This part houses an aircraft's 400 V converter, keeps rain out, sheds its heat and carries the tether's pull.

Origin: middle of the underside; x aft, z up. Screws are M3.
- Three modules, 61 x 22.8 x 7.2 mm, at x 0.75, y 0 and ±30, on 2 mm heat pads to be squeezed by a fifth. A 2 mm bar lies on them, then the board: 68 x 116 x 1.6 mm, parts 7.7 mm tall.
- Board screws: (0.75 ± 29, ±53); through the bar: (0.75, ±15), (0.75, ±45).
- Lid: (±25, ±66.25). Long screws up to the deck: (±33.5, ±66.25).
- Two 40 x 10 mm fans below, y ±32, holes in a 32 mm square; leads enter at (10.5, ±64), 7.5 mm.
- Inlet, front: 7 mm hole at y -26, z 35.5; screws 10 mm either side.
- Earth screw: (-15.75, -64).
- Tether eye below: (±16, 0); 490 N, 30° off plumb, 14 mm down.
- 300 a year.

One block of 6061-T6 serves as heat sink, housing and load path. At 300 a year it is milled: the room from above, the fins from below.

The floor lies at 20.5 mm. Pads squeezed to 1.6 mm and 7.2 mm modules put the bar's bosses at 29.3 mm and the board's ledges at 31.3 mm, so screwing down sets the squeeze. The board's parts end at 40.6 mm, under a rim at 42.5 mm.

Below the 2.5 mm floor, 5 mm slots leave fins 2 mm thick. The fans sit 10 mm deep in them and blow out at the ends. Two ribs at x ±16 are 5.5 mm thick, because fan and eye screws go into them. The eye's threads are 9 mm deep, since a sideways jerk also tips the eye and adds to the pull on its screws.

Lid and deck screws stand in corner columns outside the room, so they make no leak. The inlet's two screw holes are tapped right through the front wall into the room, outside the inlet's own seal, so their screws go in with thread locker, which seals the threads. A rebate round the room, 1 mm deep, takes a foam seal and lets the lid land on metal.

The fins' temperature at full power is to be tested.

CAD program (CadQuery, mm):

```python
"""Converter case."""

import math
import cadquery as cq

MOTOR_XY = 318  # this and the arm's sizes only serve to place the lid and deck screws in y
ARM_ANGLE = 49
ARM_LENGTH = 302
CORNERS = [(-1, -1), (1, -1), (1, 1), (-1, 1)]
PITCH = {2.5: 0.45, 3: 0.5, 4: 0.7, 5: 0.8, 6: 1}
CLEAR = {2.5: 2.9, 3: 3.4, 4: 4.5, 6: 6.6}
CORNER_R = 3.2  # left by a 6 mm cutter
SHANK_X = (-23, -32.5, -42)
SHANK_SCREW_Y = 12
CASE_SIZE, CASE_R, CASE_FRONT_WALL, CASE_WALL, CASE_FLOOR, COLUMN = (78, 145, 42.5), 5.5, 5, 3.5, 20.5, (19, 11)
LID_SCREW_X = 25
LID_TAP = 8
GASKET_SEAT = (2.3, 1)
FIN_H, FIN_SLOTS, FIN_SLOT_W, FIN_OUTER, FLUTE = 18, (-10.5, -3.5, 3.5, 10.5), 5, (18.5, 26.5), (1.2, 37)
FAN_SEAT = 40.6
FAN_T = 10
FAN_Y = 32
FAN_HOLES = 32
CASE_SCREW_SINK = 17.5
CONVERTER_HOLES = (29, 53)
BRICK_SIZE = (61, 22.8, 7.2)
BRICK_GAP = 1.6
BAR_SIZE, BAR_SCREW_Y, BAR_BOSS_D, BAR_TAP = (10, 100, 2), (-45, -15, 15, 45), 6.2, 7.5  # screwed down on its bosses, the bar squeezes the pads by a fifth
EARTH_AT = (-15.75, -64)
EARTH_TAP = 7
INLET_AT = (-26, 35.5)
INLET_SCREW_Y = 10
INLET_HOLE = 7
FAN_LEAD_Y, FAN_LEAD_HOLE = 64, 7.5  # lets a fan's plug through


def sin(degrees):
    return math.sin(math.radians(degrees))


def cos(degrees):
    return math.cos(math.radians(degrees))


def quad(x, y):
    return [(sx * x, sy * y) for sx, sy in CORNERS]


def from_root(out, inward, sx=1, sy=1):
    """x and y, from the aircraft's middle, of a screw in the root of one of its arms. The lid and deck screws take their y from it."""
    along = out - ARM_LENGTH
    return (sx * (MOTOR_XY + along * cos(ARM_ANGLE) - inward * sin(ARM_ANGLE)),
            sy * (MOTOR_XY + along * sin(ARM_ANGLE) + inward * cos(ARM_ANGLE)))


POST_Y = from_root(SHANK_X[-1], SHANK_SCREW_Y)[1]
CASE_SCREW_X = CASE_SIZE[0] / 2 - CASE_R
ROOM_X = (CASE_FRONT_WALL - CASE_WALL) / 2  # the middle of the converter's room
LID_SCREWS = quad(LID_SCREW_X, POST_Y)
FAN_SCREWS = [(x, y + side * FAN_Y) for side in (-1, 1) for x, y in quad(FAN_HOLES / 2, FAN_HOLES / 2)]


def drilling(at, along, d, depth, tap=0, tap_depth=0):
    return at, along, d, depth, tap, tap_depth


def tapped(at, along, size, depth, run_out=3):
    """A tapped hole, drilled run_out pitches past its thread."""
    return drilling(at, along, round(size - PITCH[size], 2), depth + run_out * PITCH[size], size, depth)


def drill(body, holes):
    return body.cut(cq.Workplane().newObject(
        [cq.Solid.makeCylinder(diameter / 2, length, cq.Vector(*at), cq.Vector(*along))
         for at, along, d, depth, tap, tap_depth in holes
         for diameter, length in ((d, depth), (tap, tap_depth)) if diameter]))


CASE_H, FAN_TAP, EYE_TAP, BOARD_TAP = CASE_SIZE[2], 7, 9, 6
CASE_FRONT = -CASE_SIZE[0] / 2
BAR_Z = CASE_FLOOR + BRICK_GAP + BRICK_SIZE[2]
LEDGE_Z = BAR_Z + BAR_SIZE[2]  # the board lies on four ledges and on the bar
BOARD_BOSSES, BAR_BOSSES = [(ROOM_X + x, y) for x, y in quad(*CONVERTER_HOLES)], [(ROOM_X, y) for y in BAR_SCREW_Y]
FLUTE_X, FLUTE_Z = [-sum(FIN_OUTER) / 2, *FIN_SLOTS, sum(FIN_OUTER) / 2], (FIN_H - FIN_SLOT_W, FLUTE[1])
CASE_FRONT_DRILLING = [drilling((CASE_FRONT, *INLET_AT), (1, 0, 0), INLET_HOLE, CASE_FRONT_WALL),
                       *[tapped((CASE_FRONT, INLET_AT[0] + side * INLET_SCREW_Y, INLET_AT[1]), (1, 0, 0), 3, CASE_FRONT_WALL, 0) for side in (-1, 1)]]
EYE_SCREWS = [(side * FAN_HOLES / 2, 0) for side in (-1, 1)]
CASE_SINKS = [drilling((*at, 0), (0, 0, 1), 6.5, CASE_SCREW_SINK) for at in quad(CASE_SCREW_X, POST_Y)]
CASE_DRILLING = [*[drilling((*at, CASE_H), (0, 0, -1), CLEAR[3], CASE_H - CASE_SCREW_SINK) for at in quad(CASE_SCREW_X, POST_Y)],
                 *[tapped((*at, CASE_H), (0, 0, -1), 3, LID_TAP) for at in LID_SCREWS], *[tapped((*at, BAR_Z), (0, 0, -1), 3, BAR_TAP) for at in BAR_BOSSES],
                 *[tapped((*at, LEDGE_Z), (0, 0, -1), 3, BOARD_TAP) for at in BOARD_BOSSES], tapped((*EARTH_AT, CASE_FLOOR), (0, 0, -1), 3, EARTH_TAP),
                 *[tapped((*at, FAN_T), (0, 0, 1), 3, FAN_TAP) for at in FAN_SCREWS], *[tapped((*at, 0), (0, 0, 1), 3, EYE_TAP) for at in EYE_SCREWS]]
FAN_LEAD_DRILLING = [drilling((FIN_SLOTS[-1], side * FAN_LEAD_Y, CASE_FLOOR), (0, 0, -1), FAN_LEAD_HOLE, CASE_FLOOR - FIN_H + 1) for side in (-1, 1)]


def blocks(points, x, y, r):
    """Round-cornered blocks, 1 mm thick, with their tops at z = 0."""
    return cq.Workplane().pushPoints(points).rect(x, y).extrude(-1).edges("|Z").fillet(r)


def case_room(height, beyond=0, ledges=None):
    """The room inside the converter's walls, round its corner columns and any ledges, or one so far beyond it."""
    length, width, _ = CASE_SIZE
    room = (
        cq.Workplane()
        .moveTo(ROOM_X, 0)
        .rect(length - CASE_FRONT_WALL - CASE_WALL, width - 2 * CASE_WALL)
        .extrude(-1)
        .cut(blocks(quad(length / 2, width / 2), 2 * COLUMN[0], 2 * COLUMN[1], 3))
    )
    if ledges is not None:
        room = room.cut(ledges)
    return (
        room.faces(">Z").wires().toPending()
        .offset2D(-CORNER_R)
        .offset2D(CORNER_R + beyond)
        .extrude(height, combine=False)
    )


length, width, _ = CASE_SIZE
board_ledges = blocks([(x + math.copysign(10, x), y + math.copysign(10, y)) for x, y in BOARD_BOSSES], 28, 28, 4)
case = (
    cq.Workplane()
    .rect(length, width)
    .extrude(CASE_H)
    .edges("|Z")
    .fillet(CASE_R)
    .cut(case_room(CASE_H, GASKET_SEAT[0]).translate((0, 0, CASE_H - GASKET_SEAT[1])))
    .cut(case_room(CASE_H).translate((0, 0, LEDGE_Z)))
    .cut(case_room(LEDGE_Z - CASE_FLOOR, ledges=board_ledges).translate((0, 0, CASE_FLOOR)))
)
case = case.union(
    cq.Workplane(origin=(0, 0, CASE_FLOOR)).pushPoints(BAR_BOSSES).circle(BAR_BOSS_D / 2).extrude(BAR_Z - CASE_FLOOR)
)

outer_channels = (
    cq.Workplane()
    .pushPoints([(side * sum(FIN_OUTER) / 2, 0) for side in (-1, 1)])
    .rect(FIN_OUTER[1] - FIN_OUTER[0], width + 2)
    .extrude(FIN_H)
)
fin_slots = cq.Workplane().pushPoints([(x, 0) for x in FIN_SLOTS]).rect(FIN_SLOT_W, width + 2).extrude(FIN_H)
channels = (
    cq.Workplane()
    .moveTo(ROOM_X, 0)
    .rect(length - CASE_FRONT_WALL - CASE_WALL, width - 2 * COLUMN[1] - 4)
    .extrude(FIN_H)
    .edges("|Z")
    .fillet(CORNER_R)
    .cut(cq.Workplane().rect(2 * FIN_OUTER[0], width + 2).extrude(FIN_H))
    .union(outer_channels)
)
case = case.cut(channels).cut(fin_slots)

case = case.cut(
    cq.Workplane().pushPoints([(0, FAN_Y), (0, -FAN_Y)]).rect(2 * FIN_OUTER[0] + 2, FAN_SEAT).extrude(FAN_T)
)
for side in (-1, 1):  # the fins run on up the ends as ribs
    case = case.cut(
        cq.Workplane("XZ")
        .workplane(offset=side * width / 2)
        .pushPoints([(x, sum(FLUTE_Z) / 2) for x in FLUTE_X])
        .slot2D(FLUTE_Z[1] - FLUTE_Z[0] + FIN_SLOT_W, FIN_SLOT_W, 90)
        .extrude(-side * FLUTE[0])
    )
case = drill(case, [*CASE_SINKS, *CASE_DRILLING, *FAN_LEAD_DRILLING, *CASE_FRONT_DRILLING])

result = case
```
